Behind a hinged flap in a serving robot's side sit its charging socket and power button. One bracket carries all three. Origin: the middle of the 84 × 42 mm opening; x along the hinge, y up, z outward; the whole port leans 13° from upright.
- Steel deck overhead, level underside, M4 threads at (±18, 68.2, −45.6).
- Socket: M20 with flats 18.5 mm apart, at (13, 4), its panel face at z = −30. The plug locks by a twist.
- Button: 16 mm thread, at (−16, 4), same face.
- Flap: turns on two 3 mm pins on the line y = −6.5, z = −7.2. With its washers it fills 61.4 mm between the faces that hold it. When it shuts, two stops on it, at x = ±31.2 to ±33.4, come down on an edge 3.8 mm above the pins' line; as it opens they swing round the pins at that distance.
- A hand pushes the plug with up to 100 N.
- Dry, but drips are possible.
- 2,000 a year.

Socket, button and hinge must line up with one opening, so a single piece of sheet steel holds all three, laser-cut, bent and zinc plated.

A foot lies flat on the deck's underside, and the panel hangs from it at the port's lean. Measured along the panel, the plug pushes 64.2 mm below the line of the foot's screws. On 2.28 mm sheet, 56 mm wide less the foot's two 4.5 mm screw holes, this gives 6,420 / 40.7 = 158 MPa against a yield of 235.

The socket's hole is 20.2 mm with two flats 18.7 mm apart, so the plug's twist goes into the steel and cannot work the nut loose. The button gets a plain 16.2 mm hole.

Two narrow ears fold forward from the panel, 66 mm over the outside, which leaves the 61.4 mm that flap and washers need. Their pin holes are reamed to 2.98 mm in line, for a press fit. The ears are only 7.6 mm wide and rounded at the tip, which leaves fingers room round the plug. Their upper edges, 3.8 mm above the pins, stop the flap as it shuts, and the round tips let its stops swing past.

The model, in build123d:

```python
"""Port bracket. Carries socket, power button and flap; in the port's frame."""

import math
from build123d import *

T23 = 2.28
T48 = 4.76
CLEAR = {3: 3.4, 4: 4.5, 5: 5.5, 6: 6.6, 8: 9}  # ISO 273 clearance holes
DECK_TOP = 324
DECK_Z = DECK_TOP - T48
PORT_H = 42
PORT_Z = 263
PORT_LEAN = 13
FLAP_PIN, PANEL_UP = (-6.5, -7.2), 4  # up and out from the port's middle
PORT_DEPTH = 30
PORT_EARS = 66
SOCKET_X, SOCKET_FLATS, BUTTON_X = 13, 18.5, -16
CUT, KEEP = Mode.SUBTRACT, Mode.INTERSECT


def sin(degrees):
    return math.sin(math.radians(degrees))


def cos(degrees):
    return math.cos(math.radians(degrees))


def tan(degrees):
    return math.tan(math.radians(degrees))


def path(rows, closed=True):
    """Lines and arcs through rows (x, y) or (x, y, corner radius)."""
    points, corners = [Vector(r[0], r[1]) for r in rows], []
    for k, (row, p) in enumerate(zip(rows, points)):
        if len(row) < 3:
            corners.append([p])
            continue
        a, b = (points[k - 1] - p).normalized(), (points[(k + 1) % len(rows)] - p).normalized()
        half = a.get_angle(b) / 2
        reach = row[2] / tan(half)
        corners.append([p + a * reach, p + (a + b).normalized() * (row[2] / sin(half) - row[2]), p + b * reach])
    edges = []
    for k, corner in enumerate(corners):
        if len(corner) == 3:
            edges.append(Edge.make_three_point_arc(*corner))
        if closed or k < len(rows) - 1:
            edges.append(Edge.make_line(corner[-1], corners[(k + 1) % len(rows)][0]))
    return edges


def shape(rows):
    """The face inside such a path."""
    area = sum(a[0] * b[1] - b[0] * a[1] for a, b in zip(rows, [*rows[1:], rows[0]]))
    return Face(Wire(path(rows if area > 0 else rows[::-1])))


def both_ways(rows):
    """Rows and their mirror image about x = 0."""
    return [*rows, *((-r[0], *r[1:]) for r in reversed(rows))]


def prism(rows, plane, start, end):
    return Solid.extrude(plane.offset(start) * shape(rows), plane.z_dir * (end - start))


def turned(rows):
    """A profile of rows (radius, z) revolved about z."""
    return Solid.revolve(Plane.XZ * shape(rows), 360, Axis.Z)


def peg(diameter, z0, z1, draft=0.0):
    """A round boss or hole of that diameter at z0, which narrows toward z1."""
    return turned([(0, z0), (diameter / 2, z0), (diameter / 2 - abs(z1 - z0) * tan(draft), z1), (0, z1)])


PORT_TOP = (DECK_Z - PORT_Z + PORT_DEPTH * sin(PORT_LEAN)) / cos(PORT_LEAN)
PORT_FOOT = Pos(0, PORT_TOP, -PORT_DEPTH) * Rot(PORT_LEAN - 90, 0, 0)
PORT_FOOT_HOLES = [(-18, 16), (18, 16)]


def holes(*sets):
    """Circles for sets (diameter, places); a hole at a thread's own diameter is tapped."""
    return [Face(Wire.make_circle(d / 2, Plane((x, y, 0)))) for d, places in sets for x, y in places]


def folded(points, t, r=None):
    """Rows round a bent strip: one face runs through the points, the metal lies to their left."""
    points, r = [Vector(p) for p in points], r or t
    ways = [(b - a).normalized() for a, b in zip(points, points[1:])]
    near, far = [], []
    for p, a, b in zip(points, [ways[0], *ways], [*ways, ways[-1]]):
        q, turn = p + Vector(-a.Y - b.Y, a.X + b.X) * (t / (1 + a.dot(b))), a.cross(b).Z
        radii = ([], []) if abs(turn) < 1e-9 else ([r + t], [r]) if turn > 0 else ([r], [r + t])
        near.append((p.X, p.Y, *radii[0]))
        far.append((q.X, q.Y, *radii[1]))
    return near + far[::-1]


(up, out), half, back = FLAP_PIN, PORT_EARS / 2, -PORT_DEPTH - T23
toe = (PORT_FOOT * Pos(0, 24)).position
with BuildPart() as ears:
    add(prism(folded(both_ways([(-half, 0), (-half, back)]), T23), Plane.XZ, -30, 30))
    add(prism([(up - 3.8, back), (up + 3.8, back), (up + 3.8, out + 3.8, 3.7), (up - 3.8, out + 3.8, 3.7)], Plane.YZ, -50, 50), mode=KEEP)
    add(Plane.YZ * Pos(up, out) * peg(2.98, -40, 40), mode=CUT)
with BuildPart() as bracket:
    add(prism(folded([(toe.Y, toe.Z), (PORT_TOP, -PORT_DEPTH), (3 - PORT_H / 2, -PORT_DEPTH)], T23), Plane.YZ, 5 - half, half - 5))
    add(ears.part)
    with BuildSketch(Plane.XY.offset(back)):
        with Locations((SOCKET_X, PANEL_UP)):  # two flats take the twist of the plug
            Circle(10.1)
            Rectangle(30, SOCKET_FLATS + 0.2, mode=KEEP)
        add(holes((16.2, [(BUTTON_X, PANEL_UP)])))
    extrude(amount=T23, mode=CUT)
    with Locations([PORT_FOOT * Pos(*p) for p in PORT_FOOT_HOLES]):
        add(peg(CLEAR[4], 1, -3), mode=CUT)

result = bracket.part
```
